On a small robot's wheel, the outboard bead of the tyre needs a removable clamp. Datum: the rim's outboard face and the wheel's axis, mm.

- Rim: a recess 113.6 across and 3.3 deep in that face, round an open dish of 110. Four 2.3 mm pilots, 12 deep, on a 119 circle, for 2.9 × 13 tapping screws.
- Tyre bead: bore 126, 1.8 thick when free. It lies against a rib 130 across, 1.5 below the face.
- The tyre's sidewall swells outward from 135 across.
- The tyre passes 1.2 N m to the rim through its beads.
- Mud, water and stones; tyres are changed in the workshop.
- 120 a year, without tooling.

The ring only has to hold a rubber bead on its seat, so sintered PA12 is strong enough, and it needs no tool.

Its flange is 3 mm thick and 134 across, just inside the swelling sidewall, so it covers 4 mm of the bead all round, of which the rib backs the inner 2. When it lies on the rim's face, the bead has 1.5 mm left of its 1.8. At the screws the rim sets that squeeze, not the fitter's hand. Between them the ring bows and the bead takes back most of its 0.3: full squeeze pushes with about 4 MPa × 0.3 / 1.8 × 2 mm = 1.3 N/mm, which over the 84 mm from screw to screw would lift the ring by 1.3 × 84⁴ / (384 × 1700 MPa × 66 mm⁴) = 1.5 mm. The drive torque is only 1.2 N m / 0.063 m = 19 N at the bead. Even if just 20 mm of bead at each screw stays squeezed, that is 4 × 20 × 1.3 = 104 N, and rubber gripped on two faces at a friction of 0.3 then holds 62 N.

A spigot 113 across and 3 long drops into the recess with 0.3 a side and centres the ring before the screws go in. The bore follows the dish at 110.

Four 3.2 mm holes pass the screws, which then bite 10 mm into the rim. The edges of the outboard face are chamfered by 0.8.

The part in CadQuery (millimetres):

```python
"""Bead ring."""

import cadquery as cq

RIM_D, RIM_LIP, DISH_D = 134, 3, 110
RING_SCREW_R, RING_PHASE = 59.5, -30
RING_SPIGOT = 113  # centres the bead ring in the rim
END_CHAMFER = 0.5

ring = (
    cq.Workplane("XY")
    .circle(RIM_D / 2)
    .extrude(RIM_LIP)
    .faces("<Z")
    .workplane()
    .circle(RING_SPIGOT / 2)
    .extrude(RIM_LIP)
    .faces("<Z")
    .edges()
    .chamfer(END_CHAMFER)
    .faces(">Z")
    .workplane()
    .hole(DISH_D)
    .faces(">Z")
    .edges()
    .chamfer(0.8)
    .faces(">Z")
    .workplane()
    .polarArray(RING_SCREW_R, RING_PHASE, 360, 4)
    .hole(3.2)
)

result = ring
```
